- The open box of a quadcopter's slide-in battery; a lid closes it at z 19. An apron on the lid, 15 wide, closes the rear wall down to z 12.5, and two posts hold the charge board down.
- Datum: craft's centreline, y to the tail, z up from the ground; mm.
- Body: rails at z 6.5, walls at x ±14.4, end stop at y −3. The door at y 66.8 is 28.6 wide, its lower corners filled at 45° through x ±12, z 6.6.
- The pack must stand out of the door far enough for finger and thumb. Pressing its latch free takes about 4 N.
- Cell: 25 × 55 × 9, its long edges rounded to 2.5, on 0.5 mm tape.
- Contact socket at the front: body 9 wide from z 13 up, with a flange 12 × 1, y −1.85 to −0.85, from z 12 up. It is pushed and pulled at every change.
- Charge board at the tail: 25 × 9 × 0.8, underside z 9.2, USB socket 7.5 × 2.5 with its mouth at y 75.5, and a lamp beside it. It gives off up to 1.1 W.
- The cell must be shielded from the charge board.
- 100,000 a year.

The door sets the section: 28 mm wide, with the lower edges bevelled to clear the filled corners by 0.3 mm. A pack turned over meets those corners with its square edges and stops. The tray runs to y 76, so about 9 mm stands outside the door, with three low ribs underneath for a finger.

ABS suits thin moulded walls, 1 mm here, and welds to a lid of the same material. The core forms all the inside features in one draw:

- The socket's flange sits between the front wall and two ribs, which take the push when the battery goes home.
- A partition just behind the cell shields it from the charge board.
- Two ledges carry the board's ends at z 9.2. Notches in the rear wall open for the USB mouth and a charge lamp.

The weak point is heat. I estimate about 76 °C in the ABS beside the charger with a flat cell in a room of 25 °C, still to be tested.

The part in FreeCAD (millimetres):

```python
"""Battery tray."""

import math
import FreeCAD as App
import Part
from FreeCAD import Vector

THIN = 1.0
RIB_DRAFT = 0.6
PLAY = 0.1
BATTERY_W, BATTERY_Y, BATTERY_Z = 28, (-3, 76), (6.6, 20)
RIM_Z = BATTERY_Z[1] - THIN
KEY = 2.4
CELL = (25, 55, 9)
CELL_Y = 9
TAPE = (20, 40, 0.5)
CELL_Z, CELL_END = BATTERY_Z[0] + THIN + TAPE[2], CELL_Y + CELL[1]
LATCH_W = 19
GRIP_RIBS = [(68.3, 1.8, 0.4), (70.6, 2.4, 0.7), (72.9, 3, 1)]  # y, height on the latch, height under the tray
CONTACT_W = 9
CONTACT_Z = 13
CONTACT_FLANGE = (12, 1)
FLANGE_AT = 1.15
CHARGE_AT = (0, 70.3, 9.2)
CHARGE_SIZE = (25, 9)
CHARGE_T = 0.8
CHARGE_LEDGE = 1.5
USB = (7.5, 5, 2.5)
PORT_W = 15
CHARGE_LAMP = (5.9, 1.5)
USB_Z = CHARGE_AT[2] + CHARGE_T


def tapered(x0, x1, y0, y1, z0, z1, draft=RIB_DRAFT):
    """A straight rib or pocket, of these sizes at z0, drafted toward z1."""
    inset = abs(z1 - z0) * math.tan(math.radians(draft))
    (low, a), (high, b) = sorted([(z0, 0), (z1, inset)])
    # a wedge tapers along its y, so it is turned upright
    wedge = Part.makeWedge(x0 + a, low, a - y1, b - y1, x0 + b,
                           x1 - a, high, -y0 - a, -y0 - b, x1 - b)
    return wedge.rotated(Vector(0, 0, 0), Vector(1, 0, 0), 90)


def both(x0, x1, *sizes):
    """A straight rib on each side of the tray."""
    return [tapered(x0, x1, *sizes), tapered(-x1, -x0, *sizes)]


def slab(x0, x1, y0, y1, z0, z1, draft, radius):
    """A rib or pocket with rounded corners, of these sizes at z0, drafted toward z1."""
    inset = abs(z1 - z0) * math.tan(math.radians(draft))
    (low, a), (high, b) = sorted([(z0, 0), (z1, inset)])
    corners, cones = [], []
    for x, y, turn in [(x1 - radius, y1 - radius, 0), (x0 + radius, y1 - radius, 90),
                       (x0 + radius, y0 + radius, 180), (x1 - radius, y0 + radius, 270)]:
        centre, up = Vector(x, y, low), Vector(0, 0, 1)
        corner = Part.makeBox(2 * radius, 2 * radius, high - low, centre)
        cone = Part.makeCone(radius - a, radius - b, high - low, centre, up, 90)
        corners.append(corner.rotated(centre, up, turn))
        cones.append(cone.rotated(centre, up, turn))
    return tapered(x0, x1, y0, y1, z0, z1, draft).cut(corners).fuse(cones).removeSplitter()


def key_bevels(inset=0.0):
    """What lies outside the bevels of the battery's lower edges."""
    x, z = BATTERY_W / 2 - KEY - inset * math.sqrt(2), BATTERY_Z[0]
    bevels = []
    for side in (1, -1):
        corner = Part.Face(Part.makePolygon([Vector(side * (x - 2), -10, z - 2), Vector(side * (x + 6), -10, z - 2),
                                             Vector(side * (x + 6), -10, z + 6), Vector(side * (x - 2), -10, z - 2)]))
        bevels.append(corner.extrude(Vector(0, 100, 0)))
    return bevels


def tray_plan(inset=0.0):
    return (inset - BATTERY_W / 2, BATTERY_W / 2 - inset, BATTERY_Y[0] + inset, BATTERY_Y[1] - inset)


def socket_flange():
    """The y of its two faces."""
    return (BATTERY_Y[0] + FLANGE_AT, BATTERY_Y[0] + FLANGE_AT + CONTACT_FLANGE[1])


def notch(x, width, y, z):
    return tapered(x - width / 2, x + width / 2, y - 1.5, y + 1.5, z, RIM_Z + 1, -RIB_DRAFT)


def tray_room():
    """The hollow, the socket's notch, and the notch that the lid closes over the charging socket and its lamp."""
    front, rear = BATTERY_Y
    return [slab(*tray_plan(THIN), RIM_Z, BATTERY_Z[0] + THIN, RIB_DRAFT, 1).cut(key_bevels(THIN)),
            notch(0, CONTACT_W + 2 * PLAY, front, CONTACT_Z),
            notch(0, PORT_W, rear, USB_Z + USB[2]),
            notch(0, USB[0] + 2 * PLAY, rear, USB_Z - PLAY),
            notch(*CHARGE_LAMP, rear, USB_Z + USB[2] - CHARGE_LAMP[1])]


floor, inner = BATTERY_Z[0] + THIN / 2, BATTERY_W / 2 - THIN / 2
rib = (CONTACT_W / 2 + 0.25, CONTACT_FLANGE[0] / 2)

tray = slab(*tray_plan(), RIM_Z, BATTERY_Z[0], RIB_DRAFT, 2)
tray = tray.makeFillet(1.4, [e for e in tray.Edges if e.CenterOfMass.z < BATTERY_Z[0] + 0.01])
tray = tray.cut(key_bevels() + tray_room()).removeSplitter()
tray = tray.fuse(both(*rib, socket_flange()[1] + 0.15, CELL_Y - 3, RIM_Z, floor, -RIB_DRAFT)).removeSplitter()  # they take the push on the socket's flange
tray = tray.fuse(both(*rib, BATTERY_Y[0] + THIN / 2, socket_flange()[1] + 1, CONTACT_Z - 1, floor, -RIB_DRAFT)).removeSplitter()

partition = tapered(-inner, inner, CELL_END + 0.4, CELL_END + 1.3, CELL_Z + CELL[2], floor, -RIB_DRAFT)  # shields the cell's end, and stops the latch
lead_gap = tapered(CELL[0] / 2 - 1.5, BATTERY_W, CELL_END, CELL_END + 2, CELL_Z + CELL[2] - 2, RIM_Z, -RIB_DRAFT)
ledges = both(CHARGE_SIZE[0] / 2 - CHARGE_LEDGE, inner, CELL_END + 1, BATTERY_Y[1] - THIN, CHARGE_AT[2], floor, -RIB_DRAFT)
tray = tray.fuse(partition.fuse(ledges).cut([lead_gap] + key_bevels(THIN / 2))).removeSplitter()
tray = tray.fuse([tapered(-LATCH_W / 2, LATCH_W / 2, y - 0.6, y + 0.6, BATTERY_Z[0], BATTERY_Z[0] - high, 8)
                  for y, _, high in GRIP_RIBS]).removeSplitter()

result = tray
Part.show(result)
```
